The front wall of a soft-serve freezer holds two freezing barrels and the dispensing block in front of them. Measured from the point midway between the barrel axes:

- Barrels: 100 mm outside, axes 65 mm to each side, joined to the wall with their mouths flush.
- Dispensing block: clamped on four M8 studs at ±128 mm across and ±51 mm in height. Round each barrel, a sealing ring presses on the wall between diameters of 103 and 109 mm.
- Cable passage with a grommet for a 20 mm hole, 90 mm above.
- The freezer's floor is 133 mm below, the underside of its top 315 mm above, and corner posts stand 210 mm to each side.
- Mix at up to 0.5 bar in 94 mm barrel bores.
- Washed daily, in contact with food, with foam poured behind it. 200 a year.

The wall is a sealing face, a stud carrier and a food surface in one. A flat laser-cut plate of 304, 3.04 mm thick, serves all three and takes weld studs without showing on the back. It fills the space between floor, top and posts: 420 x 448.5 mm.

The mix presses on the dispensing block as far out as the sealing rings, 103 mm across: 2 x 8330 mm² x 0.05 = 833 N, or 208 N per stud.

The barrels pass through holes of 100.3 mm, close enough to weld without a gap. The sealing rings start only 1.5 mm outside the barrel, so that weld must be ground flush. About 30 mm of plate remain between the two holes, and as much between a hole and the nearest stud's axis, which helps the face to stay flat. One 20 mm hole takes the cable's grommet. There are no bends, so there are no corners to clean.

CAD program (OpenSCAD, mm):

```openscad
// Freezer front. The point midway between the barrel axes lies at x = 0, z = 848, with z upward; the front face is at y = 525, and the foam lies toward +y.

$fn = 96;

SHEET = 1.52;
HEAVY = 1.9;
PLATE = 3.04;
SHELF = 660;
FREEZER_HALF = 250;
FREEZER_FRONT = 525;
FREEZER_TOP = 1165;
FREEZER_POST = 40;
PANEL_HALF = FREEZER_HALF - FREEZER_POST;
RUNNER = [25, 50];
RUNNER_Z = SHELF + PLATE;
FREEZER_FLOOR = RUNNER_Z + RUNNER[1] + HEAVY;
FREEZER_ROOF = FREEZER_TOP - SHEET;
ACTUATOR_WAY = 938;
BARREL_X = 65;
BARREL_Z = 848;
BARREL_D = 100;

BARRELS = [[-BARREL_X, BARREL_Z], [BARREL_X, BARREL_Z]];

module holes(centres, d) {
    for (c = centres)
        translate(c) circle(d = d);
}

// The profile is drawn in x, z.
translate([0, FREEZER_FRONT + PLATE, 0])
    rotate([90, 0, 0])
        linear_extrude(height = PLATE)
            difference() {
                translate([-PANEL_HALF, FREEZER_FLOOR])
                    square([2 * PANEL_HALF, FREEZER_ROOF - FREEZER_FLOOR]);
                holes(BARRELS, BARREL_D + 0.3);
                holes([[0, ACTUATOR_WAY]], 20);  // cable passage
            }
```
